Design the spring that shuts the two-jaw clamp of a portable fan.

- It sits round a 5 mm hinge pin, between lugs whose inner faces are 48.6 mm apart.
- Lower jaw: its floor lies 18.5 mm below the pin's axis. Ribs leave a gap there, 45 to 50 mm behind the pin, for the spring to rest in.
- Upper jaw: the underside of its tail is an arc of 72 mm radius, centred 91.5 mm above the pin in the jaw's own frame. That frame is turned 15° tail-up when shut. Two guide ribs on the middle line leave 8 mm between them.
- The jaws open by a further 55°, which brings the tails together.
- Closing torque: at least 1,000 N mm shut, at most 2,100 N mm wide open.
- Push evenly on both sides, so that the jaws don't twist.
- Thousands of openings; damp air; 200,000 pieces a year.

Torque may only double over 55°, so the spring must be soft and well wound beforehand. A double torsion spring uses the whole width between the lugs and pushes evenly. Each half has 9.3 turns of 2 mm music wire on a 12 mm mean diameter. With the straight ends counted, both halves give 14.7 N mm per degree. Wound 74° when shut, that makes 1,090 N mm, and 1,900 N mm wide open.

Each coil then carries 950 N mm: 950 / 0.785 × 1.14 for curvature = 1,380 MPa, about 70 % of the wire's strength. One coil of this wire alone would see twice that and fail.

Opening winds the coils tighter and longer. The 10 mm bore clears the pin, and a pitch of 2.15 mm leaves room between turns. A U loop joins the halves and rests in the floor's gap. The two 52 mm legs lie side by side, 7.3 mm over both, between the guide ribs. The wire is formed in one run, then nickel plated and baked.

CAD program (CadQuery, mm):

```python
"""Spring. A double torsion spring; the origin is the middle of its coils.

It is drawn as it sits in the shut clamp, already wound 74 degrees: its legs stand 62 degrees from the loop.
Form it with 136 degrees between them, its free shape.
"""

from math import asin, atan2, cos, degrees, radians, sin, sqrt
import cadquery as cq

WALL = 2.5
LEAN = 15
HINGE_X, HINGE_Z = 12.5, 21
TAIL_R = 80
SKIRT_Z = 11.5
TOP_Z = 22
PIN_D = 5
WIRE, COIL_R, COIL_PITCH, LOOP_R, LOOP_TIP = 2, 6, 2.15, 22.7, 59.5
COIL_TURNS = 9
LEG_L = 52


def polar(r, angle):
    return r * cos(radians(angle)), r * sin(radians(angle))


COIL_SHIFT = COIL_R - (WIRE + PIN_D) / 2 - 0.05
COIL_X, COIL_Z = HINGE_X + polar(COIL_SHIFT, LEAN)[0], HINGE_Z + polar(COIL_SHIFT, LEAN)[1]
LOOP_RUN, LOOP_FALL = LOOP_TIP - COIL_X, COIL_Z - WALL - WIRE / 2
LOOP_L = sqrt(LOOP_RUN**2 + LOOP_FALL**2 - COIL_R**2)
LOOP_ANGLE = degrees(atan2(COIL_R, LOOP_L) - atan2(LOOP_FALL, LOOP_RUN))
CURVE_Z = SKIRT_Z + TAIL_R
LEG_ANGLE = LEAN + degrees(atan2(CURVE_Z, -COIL_SHIFT) - asin((CURVE_Z - TOP_Z + WALL + WIRE / 2 + COIL_R) / CURVE_Z))
WIND = 360 * COIL_TURNS + 180 - LEG_ANGLE + LOOP_ANGLE
LEG_Y = LOOP_R - COIL_PITCH * WIND / 360


def on_coil(angle, y):
    return cq.Vector(polar(COIL_R, angle)[0], y, polar(COIL_R, angle)[1])


loop_way, leg_way = (cq.Vector(cos(radians(a)), 0, sin(radians(a))) for a in (LOOP_ANGLE, LEG_ANGLE))
steps = 12 * COIL_TURNS
coil = [on_coil(LOOP_ANGLE - 90 - WIND * k / steps, LOOP_R - (LOOP_R - LEG_Y) * k / steps) for k in range(steps + 1)]
corner, tip = coil[0] + loop_way * (LOOP_L - LOOP_R), on_coil(LOOP_ANGLE - 90, 0) + loop_way * LOOP_L

path = cq.Wire.assembleEdges(
    [
        cq.Edge.makeTangentArc(tip, cq.Vector(0, 1, 0), corner),
        cq.Edge.makeLine(corner, coil[0]),
        cq.Edge.makeSpline(coil, tangents=[loop_way * -1, leg_way], scale=False),
        cq.Edge.makeLine(coil[-1], coil[-1] + leg_way * LEG_L),
    ]
)
spring = (
    cq.Workplane("ZX", origin=tip.toTuple())
    .circle(WIRE / 2)
    .sweep(path, isFrenet=True, transition="transformed")
    .mirror("XZ", (0, 0, 0), union=True)
)

result = spring
```
